- Joins a motor to a bearing housing in line, and carries a stop cylinder.
- Datum: the housing's rear end, on the axis; distances run toward the motor.
- Housing: 120 mm outside, 80 mm bore, six M6 threads on 102 mm, two of them level with the axis. A wave spring in the bore needs backing 3 mm inside it, with 280 N.
- Shaft: ends at 46 mm. A 66 mm cam turns at 20 mm.
- Motor: 70 mm pilot, four M5 clearance holes on 90 mm, shaft 35 mm long. The shaft ends stay 4 mm apart.
- Coupling: 44 mm; its clamp screws, at 31 and 65 mm, need a hexagon key from outside.
- Stop cylinder's guide: 28 mm spigot, radial at 20 mm, seated 56 mm above the axis; two M4 screws at opposite corners of a 26 mm square.
- Loads: 7.1 N m motor torque, 160 N from the cylinder.
- Dry air; 40 a year.

The shafts fix the length: 46 + 4 + 35 = 85 mm. Alignment matters most, so I turn the bell from hollow 6061 bar.

A 70 mm bore runs right through. It takes the motor's pilot, and clears the 66 mm cam by 2 mm all round. At the front a 79.96 mm spigot, 3 mm long, centres the bell in the housing and backs the wave spring. With the full 120 mm outside, the wall is 25 mm. That is far more than 7.1 N m needs, but it has room for every screw.

The six M6 holes are counterbored 27 mm from the motor's end, which leaves 58 mm to clamp. The motor's M5 threads lie between them.

Milling adds a flat at 56 mm with a 28 mm hole and two M4 threads for the cylinder's guide. Two 10 mm holes pass the key to the coupling screws. They lie midway between two M6 holes.

CAD program (FreeCAD, mm):

```python
"""Motor bell. z = 0 is the housing's rear end; the motor lies toward -z, and the stop cylinder toward +y."""

import math

import FreeCAD as App
import Part
from FreeCAD import Vector

ROTOR_Z = -268
ROTOR_T = 8
DRIVE_T = 14
HUB_L = 53
HUB_SINK = 2
BEARING_AT = -16
BEARING = (40, 80, 18)  # two 6208
BEARING_SPAN = 80
WAVE_H = 4  # as fitted
NUT_THREAD_L = 12
KEY_HOLE = 10  # lets a hexagon key through
HOUSING_D = 120
BELL_L = 85
BELL_PCD = 102
BELL_SINK = 27
BELL_SINK_D = 11
MOTOR_TAP = 12
REGISTER = 3
MOTOR_PILOT = 70
MOTOR_PCD = 90
MOTOR_SHAFT = 35
CLAMP_ANGLE = 60
CLAMP_OFF = 17
CAM_T = 8
CAM_HUB = (30, 11)
SLIDE_SPIGOT = 28
SLIDE_ENDS = (37, 56, 90)  # end of the spigot, seat on the bell, seat of the cylinder
SLIDE_TAP = 12
CYLINDER = (40, 54, 26)  # ISO 21287, bore 25: square, length, pitch of the holes
DRIVE_Z = ROTOR_Z - ROTOR_T
SHOULDER_Z = DRIVE_Z - DRIVE_T + HUB_SINK - HUB_L  # the hub's rear face
BEARING_ZS = (SHOULDER_Z + BEARING_AT - BEARING[2], SHOULDER_Z + BEARING_AT - BEARING[2] - BEARING_SPAN)
COLLAR_ZS = (BEARING_ZS[0] - SHOULDER_Z, BEARING_ZS[1] + BEARING[2] - SHOULDER_Z)  # on the shaft
THREAD_END_Z = COLLAR_ZS[1] - BEARING[2] - NUT_THREAD_L
BELL_Z = BEARING_ZS[1] - WAVE_H - REGISTER
CAM_Z = SHOULDER_Z + THREAD_END_Z - CAM_HUB[1] - CAM_T / 2
MOTOR_Z = BELL_Z - BELL_L
COUPLING_Z = MOTOR_Z + MOTOR_SHAFT + 2
PITCH = {3: 0.5, 4: 0.7, 5: 0.8, 6: 1, 8: 1.25, 10: 1.5, 12: 1.75}
CORE = {3: 2.5, 4: 3.3, 5: 4.2, 6: 5, 8: 6.8, 10: 8.5, 12: 10.2}
CLEAR = {3: 3.4, 4: 4.5, 5: 5.5, 6: 6.6, 8: 9}
PY, NY, PZ = Vector(0, 1, 0), Vector(0, -1, 0), Vector(0, 0, 1)
SIDES = (-1, 1)


def circle_of(pcd, count, z, start=0):
    angles = [math.radians(start + 360 * k / count) for k in range(count)]
    return [Vector(pcd / 2 * math.cos(a), pcd / 2 * math.sin(a), z) for a in angles]


BELL_HOLES = circle_of(BELL_PCD, 6, -BELL_L)
MOTOR_HOLES = circle_of(MOTOR_PCD, 4, -BELL_L, 45)
PORT_WAY = App.Rotation(PZ, CLAMP_ANGLE).multVec(PY)
# the ports start 1 mm outside the housing
BELL_PORTS = [PORT_WAY * (HOUSING_D / 2 + 1) + Vector(0, 0, COUPLING_Z - BELL_Z + side * CLAMP_OFF) for side in SIDES]
BELL_SEAT = Vector(0, SLIDE_ENDS[1], CAM_Z - BELL_Z)
SLIDE_HOLES = [BELL_SEAT + Vector(side * CYLINDER[2] / 2, 0, side * CYLINDER[2] / 2) for side in SIDES]


def turned(*profile):
    """A profile of (diameter, z), revolved about z."""
    points = [Vector(d / 2, 0, z) for d, z in profile]
    half = Part.Face(Part.makePolygon(points + points[:1]))
    return half.revolve(Vector(0, 0, 0), PZ, 360)


def drill(shape, points, way, d, depth):
    """Holes that run from the points along way."""
    for point in points:
        shape = shape.cut(Part.makeCylinder(d / 2, depth, point, way))
    return shape


def tap(shape, points, way, m, depth):
    """Blind tapped holes."""
    shape = drill(shape, points, way, m, depth)
    return drill(shape, points, way, CORE[m], depth + 1.5 * PITCH[m])


def counterbore(shape, points, way, m, through, d, depth):
    shape = drill(shape, points, way, CLEAR[m], through)
    return drill(shape, points, way, d, depth)


spigot = BEARING[1] - 0.04
part = turned((MOTOR_PILOT, REGISTER), (spigot - 1, REGISTER), (spigot, REGISTER - 0.5), (spigot, 0), (HOUSING_D, 0), (HOUSING_D, -BELL_L), (MOTOR_PILOT, -BELL_L))
part = counterbore(part, BELL_HOLES, PZ, 6, BELL_L + 1, BELL_SINK_D, BELL_SINK)
part = tap(part, MOTOR_HOLES, PZ, 5, MOTOR_TAP)
# for the key to the coupling's clamp screws
part = drill(part, BELL_PORTS, -PORT_WAY, KEY_HOLE, HOUSING_D / 2)
# seat of the stop positioner
part = part.cut(Part.makeBox(HOUSING_D, HOUSING_D / 2, BELL_L, Vector(-HOUSING_D / 2, SLIDE_ENDS[1], -BELL_L)))
part = drill(part, [BELL_SEAT], NY, SLIDE_SPIGOT, SLIDE_ENDS[1])
part = tap(part, SLIDE_HOLES, NY, 4, SLIDE_TAP)

result = part.removeSplitter()
Part.show(result)
```
